The underside of a robot gripper's aluminium body is open, and 300 covers a year must keep chips out of it while coming off easily for greasing and switch setting. With y measured from the coupling's seating face, the body's lower face runs from y 32 to 134; it is 150 mm wide up to y 33, then narrows by 15° a side to 96 mm. The opening is 32 mm wide from y 32 to 44.5, 108 mm wide from there to 88 and 88 mm wide from about 98 to the front. M2.5 threads, 7.5 mm deep, lie at x ±43.5, y 38.5; ±58.5, 68; and ±48, 112. A steel plate ends at y 32 and reaches 2 mm below the body's face; nothing may hang lower. The cover carries no load but meets coolant mist.

This is a flat lid with 2 mm of height to live in, so it is 2 mm aluminium sheet, laser cut and black anodised against the coolant. A milled lid would gain nothing.

The outline follows the body's taper, 1.5 mm inside its edge, so a knock meets the body first. It stops 0.5 mm short of the steel plate and of the body's front, which lets it drop in without fitting. The corners have 2.5 mm radii. It still laps the body by about 3 mm up to the front corners, where the rim beside the opening is narrowest; their rounding leaves 0.65 mm at the very end.

Six countersunk M2.5 screws keep the underside flush. Their 5.6 mm countersinks over 2.9 mm holes are 1.35 mm deep and leave 0.65 mm of straight hole below. That is enough for a cover without load.

CAD program (build123d, mm):

```python
"""Bottom cover, drawn upside down: z = 0 lies against the body, and the countersunk underside is on top.

y is measured from the coupling's seating face.
"""

import math
from build123d import *

CLEARANCE = {2: 2.2, 2.5: 2.9, 4: 4.5, 5: 5.5, 6: 6.6, 8: 9}
SUNK_HEAD = {2.5: (5.6, 1.5), 5: (10, 3)}  # diameter, key
PLATE_W = 150
PLATE_T = 32
DOWEL_X = 43.5
BODY_FRONT = 134
CREASE_Y = 33
TAPER = 15
NOSE_R = 2.5
SHEET_T = 2
BOTTOM_INSET, BOTTOM_GAP = 1.5, 0.5
BOTTOM_SCREWS = [(s * x, y) for x, y in ((DOWEL_X, 38.5), (58.5, 68), (48, 112)) for s in (-1, 1)]


def side_x(y):
    """Half the body's width on its tapered part."""
    return PLATE_W / 2 - (y - CREASE_Y) * math.tan(math.radians(TAPER))


def flipped(corners):
    return [(-c[0], *c[1:]) for c in reversed(corners)]


def both_sides(half):
    return half + flipped(half)


BOTTOM_OUTLINE = both_sides([(side_x(y) - BOTTOM_INSET, y, NOSE_R) for y in (PLATE_T + BOTTOM_GAP, BODY_FRONT - BOTTOM_GAP)])


def outline(corners, plane=Plane.XY):
    """A sketch on that plane through corners (u, v) or (u, v, radius), counter-clockwise."""
    with BuildSketch(plane, mode=Mode.PRIVATE) as sketch:
        Polygon(*[c[:2] for c in corners], align=None)
        for u, v, r in (c for c in corners if len(c) > 2 and c[2]):
            fillet(sketch.vertices().sort_by_distance((u, v, 0))[0], r)
    return sketch.sketch


def level(z):
    return Plane.XY.offset(z)


corners = BOTTOM_OUTLINE
screws = BOTTOM_SCREWS

with BuildPart() as cover:
    extrude(outline(corners), amount=SHEET_T)
    with Locations(level(SHEET_T)), Locations(*screws):
        CounterSinkHole(CLEARANCE[2.5] / 2, SUNK_HEAD[2.5][0] / 2, counter_sink_angle=90)

result = cover.part
```
